Two cables lie in cut-outs of an arm's 10 mm beam, and a moving stage slides close below. Something must keep them apart. Zero is the swing axis, y is across the arm, sizes in mm.

1. The cables, 6 and 3.5 thick, come down at the axis and run toward plus x at y = 3 and -4. They turn off toward minus y at x = 195 and 158.
2. The beam is open from x = 0 to 145 at y = ±8, and from x = 125 to 238 at y = -62 to 8. A further window, needed for a tool, begins at x = 252.
3. Screw heads on the stage pass 9 below the beam. A guide carriage passes at y = 10.5.
4. Each cable needs one screwed clip near its turn; the clip's screw is M3.
5. The part must come off from below, for cable changes. 60 a year.

With 9 mm to the passing screw heads, a flat sheet is the simplest thing that fits. Aluminium 5052, 3 mm thick, leaves room for low screw heads beneath it and still gives the clips' M3 threads six turns. It is laser-cut, drilled, tapped and tumbled, so that no edge cuts a cable.

The sheet measures 211 × 57 mm, from x = 40 to 251 and y = -49 to 8. It ends 1 mm short of the tool window and 2.5 mm from the carriage. On the minus y side it stops 13 mm before the edge of the beam's opening; through that gap the cables go down beside the stage.

Four M3 screws from below hold it, at x = 55 and 245, where the beam is solid. The clips stand on its top, one just before the thick cable's turn and one just after the thin cable's. There the 6 mm cable with its clip is 8 mm high and stays inside the beam's thickness.

The part in CadQuery (millimetres):

```python
"""Cable tray."""

import cadquery as cq

P_CLIP_EYE = 4.5
TWISTED = {"arm": (6, 3), "head": (3.5, -4)}
BEAM_LOW = 117
HEAD_CABLE = TWISTED["head"][0]
CABLE_TRAY = (40, 251, -49, 8)
CABLE_TRAY_T = 3
CABLE_TRAY_BOLTS = ((55, 245), (-42, -16))
BAY_TURN = {"arm": 195, "head": 158}
CLEAR = {3: 3.4, 4: 4.5, 5: 5.5, 6: 6.6, 8: 9, 12: 13.5}

CABLE_TRAY_SCREWS = [(x, y) for x in CABLE_TRAY_BOLTS[0] for y in CABLE_TRAY_BOLTS[1]]
TRAY_CLIPS = [
    (BAY_TURN["arm"] - 24, TWISTED["arm"][1] - TWISTED["arm"][0] / 2 - P_CLIP_EYE),
    (BAY_TURN["head"] - HEAD_CABLE / 2 - P_CLIP_EYE, -28),
]


def make_cable_tray():
    x0, x1, y0, y1 = CABLE_TRAY
    return (
        cq.Workplane("XY", origin=(x0, y0, BEAM_LOW - CABLE_TRAY_T))
        .box(x1 - x0, y1 - y0, CABLE_TRAY_T, centered=False)
        .edges("|Z")
        .fillet(3)
        .faces(">Z")
        .workplane(origin=(0, 0, BEAM_LOW))
        .pushPoints(CABLE_TRAY_SCREWS)
        .hole(CLEAR[3])
        .pushPoints(TRAY_CLIPS)
        .hole(3)
    )


result = make_cable_tray()
```
